The reading head of an angle gauge needs a front housing, 20,000 a year, that holds its display, keys and board and seats on the gauge's bar. From the head's middle, with z = 0 at the bar's face, it rests on a tab at z = -4 and against the bar's edge at y = -13.7, which leans back 3°; jaws sweep as far as y = -17.1. Inside go a 33 x 16.4 x 2 mm glass with its view of 31 x 10.8 mm centred on (1.6, 0.6), a 33 x 13.8 x 1.3 mm light guide behind it, a 2 mm wide elastomer strip behind the glass's upper ledge, which is 2.6 mm high, a 48 x 29 mm board with its front at z = 3.1 and 2 mm holes at (±21.6, 12.1), (±21.6, -10.9) and (0, 12.4), and a rear tray of 48.5 x 29.5 mm; three keys of 6.1 x 2.6 mm stand 12.5 mm apart at y = -10.9, on a mat with 1.4 mm holes midway between them, and a 47 x 27.8 mm face sheet, 0.6 mm thick with its tape, must lie flush. The screws, thread-forming and 1.7 mm thick, come through the board from behind and end at z = 6.6.

Seating comes first, because it sets the angle. The two end walls, 1.4 mm thick, are cut back to meet the bar's edge 50.6 mm apart, so 0.1 mm of error there is only 0.11°. The front wall is cut away over the bar, and clears its face by 0.2 mm.

I mould the case in ABS, 52 x 33 mm, with 1.5° of draft and all inner features on the core side. A 0.6 mm recess takes the face sheet, over a skin of 1.2 mm. A fence places the glass with 0.2 mm a side, and the strip with 0.8 mm in all across its width; it is open at its ends so that light can enter from the side. Five ribs tie it to the wall.

Five bosses stop the board at z = 3.1, which fixes the strip's squeeze. The one at (0, 12.4) keeps the board from bowing there. Their pilot holes give the screws about 3.5 mm of thread. Two 1.4 mm pegs hold the key mat.

The model, in CadQuery:

```python
"""Front case."""

from math import radians, tan
import cadquery as cq

DRAFT, FINE_DRAFT = 1, 0.5
PLAY = 0.2  # a side, where mouldings run
LONG_SCREW = 6
PILOT_D = 1.35
PILOT_SPARE = 0.5
BOSS_D = 3.6
BAR_W = 22
BAR_EDGE = 0.8
BAR_DRAFT = 3
SEAM_Z = -4  # the tab's face, on which the rim rests
RIB = 1
HEAD_Y, HEAD_L, HEAD_W, HEAD_R, HEAD_TOP, HEAD_BEVEL, HEAD_DRAFT = 24.7, 52, 33, 3.2, 8.6, 1.3, 1.5
OVERLAY_L = 47
OVERLAY_W = 27.8
OVERLAY_R = 1.4
RECESS = 0.6
WINDOW_X, WINDOW_Y, WINDOW_L, WINDOW_W, WINDOW_R = 1.6, 0.6, 31, 10.8, 0.2
BUTTON_Y = -10.9
BUTTON_PITCH = 12.5
BUTTON_L = 6.1
BUTTON_W = 2.6
BUTTON_R = 0.6
BUTTONS = [(i * BUTTON_PITCH, BUTTON_Y) for i in (-1, 0, 1)]
CASE_WALL, THIN_WALL, ROOT_R, RELIEF_W, RELIEF_DEPTH, RIB_PITCH = 1.4, 1.2, 0.5, 4, 0.6, 7.5
CEILING_Z = HEAD_TOP - RECESS - THIN_WALL
LEDGE_Y = BAR_W / 2 - HEAD_Y
CASE_SCREW_X, CASE_SCREW_Y = 21.6, 11.5
CASE_SCREWS = [(i * CASE_SCREW_X, WINDOW_Y + j * CASE_SCREW_Y) for j in (1, -1) for i in (1, -1)]
BOARD_SCREW = (0, 12.4)  # keeps the board from bowing under the connector
LCD_L, LCD_W, LCD_LEDGE, PANE_T = 33, 13.8, 2.6, 1
GUIDE_T = 1.3
GUIDE_GAP = 0.3
FILM_T = 0.1
FENCE_Y = WINDOW_Y + LCD_W / 2 + LCD_LEDGE + PLAY
LCD_Z = CEILING_Z - 2 * PANE_T
GUIDE_Z = LCD_Z - GUIDE_GAP - GUIDE_T
BOARD_T = 1
BOARD_TOP = GUIDE_Z - FILM_T
BOARD_Z = BOARD_TOP - BOARD_T
PEG_D = 1.4
PEG_L = 2
FEET = [-BUTTON_PITCH / 2, BUTTON_PITCH / 2]
TRAY_W = 29.5
CASE_SEAT_Z = 0.6


def level(z):
    return cq.Workplane("XY", origin=(0, 0, z))


def rounded(length, width, radius, points=((0, 0),)):
    return cq.Sketch().push(list(points)).rect(length, width).reset().vertices().fillet(radius).reset()


def rebate(gap=0):
    """The room that the bar takes under the head's edge."""
    y, back = LEDGE_Y + gap, tan(radians(BAR_DRAFT))
    return (
        cq.Workplane("YZ", origin=(-HEAD_L, 0, 0))
        .polyline([(-HEAD_W, SEAM_Z), (y, SEAM_Z), (y - (PLAY - SEAM_Z) * back, PLAY), (-HEAD_W, PLAY)])
        .close()
        .extrude(2 * HEAD_L)
        .faces(">Z")
        .edges(">Y")
        .fillet(BAR_EDGE)
    )


case = (
    level(SEAM_Z)
    .placeSketch(rounded(HEAD_L, HEAD_W, HEAD_R))
    .extrude(HEAD_TOP - SEAM_Z, taper=HEAD_DRAFT)
    .faces(">Z")
    .edges()
    .chamfer(HEAD_BEVEL)
)
cavity = (
    level(SEAM_Z)
    .placeSketch(rounded(HEAD_L - 2 * CASE_WALL, HEAD_W - 2 * CASE_WALL, HEAD_R - CASE_WALL))
    .extrude(CEILING_Z - SEAM_Z, taper=HEAD_DRAFT)
    .faces(">Z")
    .edges()
    .fillet(ROOT_R)
)
case = case.cut(cavity)
relief = (
    level(SEAM_Z)
    .moveTo(0, TRAY_W / 2)
    .rect(RELIEF_W, 2 * RELIEF_DEPTH)
    .extrude(BOARD_Z - SEAM_Z)
)
case = case.cut(relief)  # clears the rear tray's moulding gate
case = case.cut(rebate())
overlay = (
    level(HEAD_TOP)
    .placeSketch(rounded(OVERLAY_L + 2 * PLAY, OVERLAY_W + 2 * PLAY, OVERLAY_R + PLAY))
    .extrude(-RECESS, taper=DRAFT)
)
case = case.cut(overlay)
window = (
    level(CEILING_Z)
    .placeSketch(rounded(WINDOW_L, WINDOW_W, WINDOW_R, [(WINDOW_X, WINDOW_Y)]))
    .extrude(THIN_WALL, taper=-DRAFT)
)
buttons = (
    level(CEILING_Z)
    .placeSketch(rounded(BUTTON_L + 2 * PLAY, BUTTON_W + 2 * PLAY, BUTTON_R + PLAY, BUTTONS))
    .extrude(THIN_WALL, taper=-DRAFT)
)
case = case.cut(window).cut(buttons)

# Fence round display and connector, open at its ends for the lamp and the controller
fence_centre = (WINDOW_X, WINDOW_Y + LCD_LEDGE / 2)
fence_h = CEILING_Z - BOARD_TOP - PLAY
spread = 2 * fence_h * tan(radians(FINE_DRAFT))  # the draft opens the pocket towards the board
pocket = LCD_L + 2 * PLAY, LCD_W + LCD_LEDGE + 2 * PLAY
fence = (
    level(CEILING_Z)
    .placeSketch(rounded(pocket[0] + 2 * THIN_WALL, pocket[1] + 2 * THIN_WALL, THIN_WALL, [fence_centre]))
    .extrude(-fence_h, taper=FINE_DRAFT)
)
for length, width in (pocket, (HEAD_L, LCD_W - RIB)):
    fence = fence.cut(
        level(BOARD_TOP + PLAY)
        .moveTo(*fence_centre)
        .rect(length + spread, width + spread)
        .extrude(fence_h, taper=FINE_DRAFT)
    )
case = case.union(fence)

# Ribs that carry the connector's force from the fence to the wall
rib_l = HEAD_W / 2 - CASE_WALL - FENCE_Y - RIB / 2
ribs = (
    cq.Workplane("XY", origin=(0, FENCE_Y + RIB / 2 + rib_l / 2, CEILING_Z))
    .rarray(RIB_PITCH, 1, 5, 1)
    .rect(RIB, rib_l)
    .extrude(LCD_Z - CEILING_Z)
)
case = case.union(ribs)
pegs = level(CEILING_Z).pushPoints([(x, BUTTON_Y) for x in FEET]).circle(PEG_D / 2).extrude(-PEG_L)
case = case.union(pegs)  # keypad pegs

# Board bosses, tied to the walls
boss_h = CEILING_Z - BOARD_TOP
tie_l = HEAD_L / 2 - CASE_WALL - CASE_SCREW_X
bosses = level(CEILING_Z).pushPoints(CASE_SCREWS).circle(BOSS_D / 2).extrude(-boss_h, taper=FINE_DRAFT)
ties = (
    level(CEILING_Z)
    .pushPoints([(x + tie_l / 2 if x > 0 else x - tie_l / 2, y) for x, y in CASE_SCREWS])
    .rect(tie_l, RIB)
    .extrude(-boss_h, taper=FINE_DRAFT)
)
board_boss = (
    level(CEILING_Z)
    .moveTo(-BOSS_D / 2, HEAD_W / 2 - CASE_WALL)
    .lineTo(-BOSS_D / 2, BOARD_SCREW[1])
    .threePointArc((0, BOARD_SCREW[1] - BOSS_D / 2), (BOSS_D / 2, BOARD_SCREW[1]))
    .lineTo(BOSS_D / 2, HEAD_W / 2 - CASE_WALL)
    .close()
    .extrude(-boss_h, taper=FINE_DRAFT)
)
case = case.union(bosses).union(ties).union(board_boss)
pilots = (
    level(BOARD_TOP)
    .pushPoints(CASE_SCREWS + [BOARD_SCREW])
    .circle(PILOT_D / 2)
    .extrude(CASE_SEAT_Z + LONG_SCREW + PILOT_SPARE - BOARD_TOP)
)
case = case.cut(pilots)

result = case
```
